A trolley in a car wash crosses the bay between two steel box beams, each 50 mm thick and 100 mm high, and on the inner face of each it needs a straight running surface for its rollers. The rollers are 40 mm across, run above and below the surface with their centres 60 mm apart, press with up to 500 N each, and touch it from 1,035 mm left to 940 mm right of the beam's middle. The trolley's side passes 37 mm from the beam's face, and the rollers' flanges, 48 mm across, reach 7 mm out from that side; the beams are galvanized and may be a few millimetres out of true, the place is always wet, and 600 are needed a year.

Bright flat bar of 304 stainless already has straight, smooth faces, so the track is only sawn to length, drilled and tapped. A coated steel would lose its zinc under the rollers.

The rollers leave 60 - 40 = 20 mm between them, which is the bar's height. It is 25 mm wide; with about 4 mm of shims behind it, it stays 8 mm clear of the trolley's side, and so 8 - 7 = 1 mm clear of the rollers' flanges. The shims let it run true on a beam that is not.

At 2,200 mm it reaches 65 mm past the outermost roller contact. Six M8 threads, 360 mm apart, take screws through the beam, so nothing stands out on the running side. Between two screws a 500 N roller bends the bar by 0.15 mm at most, if its ends are taken as free to tilt (FL³/48EI). At the far left, 135 mm past the last screw, it can bend by up to 0.5 mm.

CAD program (CadQuery, mm):

```python
"""Track."""

import cadquery as cq

TRACK_W, TRACK_H, TRACK_L, TRACK_SCREWS = 25, 20, 2200, [360 * (k - 2.5) for k in range(6)]

track = (
    cq.Workplane("XY")
    .box(TRACK_L, TRACK_W, TRACK_H)
    .faces("<Y")
    .workplane(origin=(0, 0, 0))
    .pushPoints([(x, 0) for x in TRACK_SCREWS])
    .hole(8)
)

result = track
```
